Carries a cleaning robot's top half on four posts. Datum: floor midway between the wheels; x aft, y right. Underside z = 422. Positions are (x, y).

- Posts, M6: (−80, ±205), (135, ±205).
- Pillars above, M5 from below: (−148, ±140), (211, ±133), (5 and 162, 10 and 168).
- Handle brackets, M6 from above: x = 197, 226, 255, y = ±42.6. A 200 N pull acts 535 above the deck.
- Filter box, M5: (60 and 155, −160 and −70).
- Computer, M4: (−172 and −28, 20 and 112).
- Speaker, M4: (−262, ±29), sounding downward at (−262, 0).
- Openings: 44 mm hose at (206, −80); 36 mm exhaust at (−20, −86); cables at (−105, −50); a hand's access to electronics below, around (60, 92).
- Stay inside the surrounding shell's 4 mm wall.
- 300 a year.

The handle decides this plate. Its 200 N, 535 mm up, brings 107 N m into the deck behind the rear posts. Across the hose hole about 360 mm of width remain. At 6 mm thickness the stress is 107,000 / (360 × 6² / 6) = 50 MPa if evenly spread. A 3 mm plate would see 198 MPa, and the load gathers at the bracket feet, so it would yield.

S235 at 6 mm also takes threads directly. Brackets, box, computer and speaker are screwed from above without nuts. Posts and pillars get clearance holes.

The plate is laser-cut flat. Its edge follows the shell 1.5 mm inside the wall. The access window is 130 × 125 mm with 20 mm corners, large enough for a hand. The hose hole is 52 mm, 4 mm clear all round, and the cable hole 40 mm. Seven 8 mm holes let the speaker sound downward. Powder coating follows, with the threads masked.

The part in FreeCAD (millimetres):

```python
"""Upper deck."""

import math
import FreeCAD as App
import Part
from FreeCAD import Vector

SIDES = (-1, 1)  # left, right
UP = Vector(0, 0, 1)
CLEAR = {3: 3.4, 4: 4.5, 5: 5.5, 6: 6.6, 8: 9, 10: 11}  # ISO 273 clearance holes

WALL = 4
REAR_X = 292
WAIST_HIGH = 420
NOSE_X = -313
ROOF_Z = 593
UPPER_FOOT = [(NOSE_X, 0), (-296, 62), (-258, 122), (-205, 178), (-140, 218), (-50, 240), (50, 244), (135, 240), (195, 220), (240, 180),
              (270, 122), (286, 62), (REAR_X, 0)]
UPPER_ROOF = [(-214, 0), (-206, 58), (-187, 110), (-155, 156), (-110, 192), (-40, 218), (50, 233), (134, 234), (192, 215), (236, 177),
              (265, 120), (281, 61), (287, 0)]
LID_X = 90
LID_Y = -115
HINGE_X = 238
STEM_W = 50
FRICTION_T = 1.6
UPPER_DECK_Z = 422
UPPER_DECK_T = 6
UPPER_DECK_TOP = UPPER_DECK_Z + UPPER_DECK_T
POST_SPOTS = [(x, s * 205) for x in (-80, 135) for s in SIDES]
FRONT_PILLARS = [(-148, s * 140) for s in SIDES]
REAR_PILLARS = [(211, s * 133) for s in SIDES]
BEAM_XS = (5, 162)
BEAM_HOLE_YS = (10, 168)
BEAM_PILLARS = [(x, y) for x in BEAM_XS for y in BEAM_HOLE_YS]
PILLARS = FRONT_PILLARS + REAR_PILLARS + BEAM_PILLARS
CHEEK_Y = STEM_W / 2 + FRICTION_T
CHEEK_BASE = 80
CHEEK_REAR = HINGE_X + 28
CHEEK_SCREWS = [(CHEEK_REAR - CHEEK_BASE / 2 + k * 29, s * (CHEEK_Y + 16)) for s in SIDES for k in (-1, 0, 1)]
HOSE_SPOT = (206, -80)
HOSE_D = 44
BOX_L = 170
BOX_FRONT = LID_X - BOX_L / 2
BOX_SCREWS = [(x, LID_Y + s * 45) for x in (60, 155) for s in SIDES]
BLOWER_H = 44
BLOWER_EYE = 36
BLOWER_GASKET = 3
OUTLET_OFFSET = 29
OUTLET = (BOX_FRONT - BLOWER_GASKET - BLOWER_H / 2, LID_Y + OUTLET_OFFSET)
COMPUTER_L = 156
COMPUTER_W = 116
COMPUTER = (-100, 66)
COMPUTER_SCREWS = [(COMPUTER[0] + i * (COMPUTER_L / 2 - 6), COMPUTER[1] + k * (COMPUTER_W / 2 - 12)) for i in SIDES for k in SIDES]
SPEAKER = (-262, 0)
SPEAKER_SCREWS = [(SPEAKER[0], SPEAKER[1] + k * 29) for k in SIDES]
DECK_WINDOW, DECK_WINDOW_R = (-5, 125, 30, 155), 20  # a hand reaches the electronics below
DATA_HOLE, DATA_HOLE_D = (-105, -50), 40


def both_halves(half):
    """A whole outline from the points on one side of its first axis."""
    return [*half, *((u, -v) for u, v in half[::-1] if v)]


def closed_spline(points, knots):
    curve = Part.BSplineCurve()
    curve.interpolate(Points=points, PeriodicFlag=True, Parameters=knots)
    return curve


def window(u0, u1, v0, v1, r):
    box = Part.makeBox(u1 - u0, v1 - v0, UPPER_DECK_T + 2, Vector(u0, v0, UPPER_DECK_Z - 1))
    return box.makeFillet(r, [e for e in box.Edges if e.BoundBox.ZLength > UPPER_DECK_T])


def holes(spots, d):
    """A hole through the deck at each spot."""
    return [Part.makeCylinder(d / 2, UPPER_DECK_T + 2, Vector(x, y, UPPER_DECK_Z - 1)) for x, y in spots]


def upper_plan(z, inset=0):
    """Outline of the upper shell at a height, `inset` inside its slanted wall."""
    knots = [float(k) for k in range(2 * len(UPPER_FOOT) - 1)]
    foot, roof = (closed_spline([Vector(x, y, 0) for x, y in both_halves(half[::-1])], knots)
                  for half in (UPPER_FOOT, UPPER_ROOF))
    rise, points = ROOF_Z - WAIST_HIGH, []
    for u in knots[:-1]:
        here, on = (foot.value(v) + (roof.value(v) - foot.value(v)) * ((z - WAIST_HIGH) / rise) for v in (u, u + 0.001))
        inward = UP.cross(on - here).normalize()
        slant = math.hypot(1, (roof.value(u) - foot.value(u)).dot(inward) / rise)
        points.append(here + inward * (inset * slant))
    return Part.Face(Part.Wire([closed_spline(points, knots).toShape()]))


plan = upper_plan(UPPER_DECK_TOP, WALL + 1.5)
deck = plan.translated(Vector(0, 0, UPPER_DECK_Z)).extrude(Vector(0, 0, UPPER_DECK_T))

speaker_ring = [(SPEAKER[0] + 13 * math.cos(math.radians(60 * k)), SPEAKER[1] + 13 * math.sin(math.radians(60 * k)))
                for k in range(6)]

result = deck.cut([
    window(*DECK_WINDOW, DECK_WINDOW_R),
    *holes([DATA_HOLE], DATA_HOLE_D),
    *holes([HOSE_SPOT], HOSE_D + 8),
    *holes([OUTLET], BLOWER_EYE),
    *holes(POST_SPOTS, CLEAR[6]),
    *holes(PILLARS, CLEAR[5]),
    *holes([SPEAKER, *speaker_ring], 8),
    *holes(CHEEK_SCREWS, 6),
    *holes(BOX_SCREWS, 5),
    *holes(COMPUTER_SCREWS + SPEAKER_SCREWS, 4),
])
Part.show(result)
```
